Design a fastener that a child can push in from outside to hold a plastic arm bracket to a servo, and can take out again. A robot uses 18, so 180,000 a year.

Datum: the bracket's outer face. A recess there is 6.8 mm across and 0.9 mm deep. The hole behind it tapers to 5.6 mm. The servo's face lies 6.65 mm in, with another recess and a hole that tapers from 5.77 to 5.6 mm. A catching face lies 15.65 mm in, and behind it there is a 6.8 mm space to at least 16.5 mm.

In four places per robot the fastener is also a pivot: the bracket's hole there is 5.86 mm at its narrowest and must turn on it freely.

The worst load is sideways at the servo's face: 36 N, when a blocked elbow pushes with its full 0.72 N m through two fasteners 20 mm apart. Nothing may stand proud of the bracket.

Acetal springs back after bending and slides well, so one moulded piece can be both clip and pivot.

The head, 6.6 mm across and 0.9 mm thick, fills the recess flush. Under it the shank is 5.66 mm, snug in the bracket's 5.6 mm hole yet with 0.2 mm of play in the pivot's. In the servo it drops to 5.5 mm.

A slot 1.2 mm wide and 8 mm deep splits the tip into two legs with barbs 6.2 mm across. Their inner ramps stop 0.04 mm past the catching face's edge, which is all the end play there is, and they let the pin come out under a firm pull. A 3.2 mm bore lets the legs bend and takes a hook for pulling.

The slot starts 1.8 mm beyond the servo's face, so the full ring takes the shear. The bore has narrowed to 3.06 mm there: 36 N on 16.4 mm², or 2.2 MPa.

Bending is harder on the pin. The servo's hole is narrowest at the catching face, and at worst bears the pin only there, 7.2 mm beyond the start of the slot. With the load along the slot, that is 259 N mm on the legs' 10.1 mm³, or 26 MPa, and acetal yields at about 60 MPa. With the load across the slot, a leg gives until the ring bears on the mouth of the hole.

CAD program (CadQuery, mm):

```python
"""Bolt pin."""

import math
import cadquery as cq

P = 10  # pitch
RECESS_DEEP = 0.9
DRAFT = 0.6
SLOPE = math.tan(math.radians(DRAFT))
PIN_HALF = 9.8
PIN_BORE = 3.2
PIN_SLOT = 1.2
SNAP_SLOT = 8
PIN_FREE = 5.5
PIN_SNUG = 5.66
BARB = 6.2
COLLAR = 6.6
SERVO_FACE = 24.95
EAR_BOSS = 31.6


def turned(*points):
    """A solid of revolution about z through (radius, z) points."""
    return cq.Workplane("XZ").polyline(points).close().revolve(360, (0, 0, 0), (0, 1, 0))


def shank(start, tip):
    return [(PIN_FREE / 2, start), (PIN_FREE / 2, tip - 0.4), (PIN_FREE / 2 - 0.2, tip)]


def barb(tip):
    """It stands out only the way that the legs bend, and has a ramp on each side: in with 22 N, out with 45. The inner ramp stops 0.04 mm past the edge of the hole, so that a joint has hardly any end play."""
    ring = turned((2, tip - 0.82), (PIN_FREE / 2 - 0.05, tip - 0.82), (BARB / 2, tip - 0.58), (BARB / 2, tip - 0.4), (PIN_FREE / 2 - 0.1, tip), (2, tip))
    return ring.intersect(cq.Workplane("XY").slot2D(BARB + 0.04, PIN_FREE - 0.04).extrude(tip))


EAR_PIN = EAR_BOSS - SERVO_FACE + PIN_HALF  # through the bracket into the servo
long = EAR_PIN

neck = long - PIN_HALF - 0.4
slot = (
    cq.Workplane("XY")
    .workplane(offset=long - SNAP_SLOT)
    .box(PIN_SLOT, P, SNAP_SLOT, centered=(True, True, False))
)

result = (
    turned(
        (PIN_BORE / 2, 0),
        (COLLAR / 2, 0),
        (COLLAR / 2, RECESS_DEEP),
        (PIN_SNUG / 2, RECESS_DEEP),
        (PIN_SNUG / 2, neck),
        *shank(neck + 0.3, long),
        (PIN_BORE / 2 - SLOPE * long, long),
    )
    .union(barb(long))
    .cut(slot)
)
```
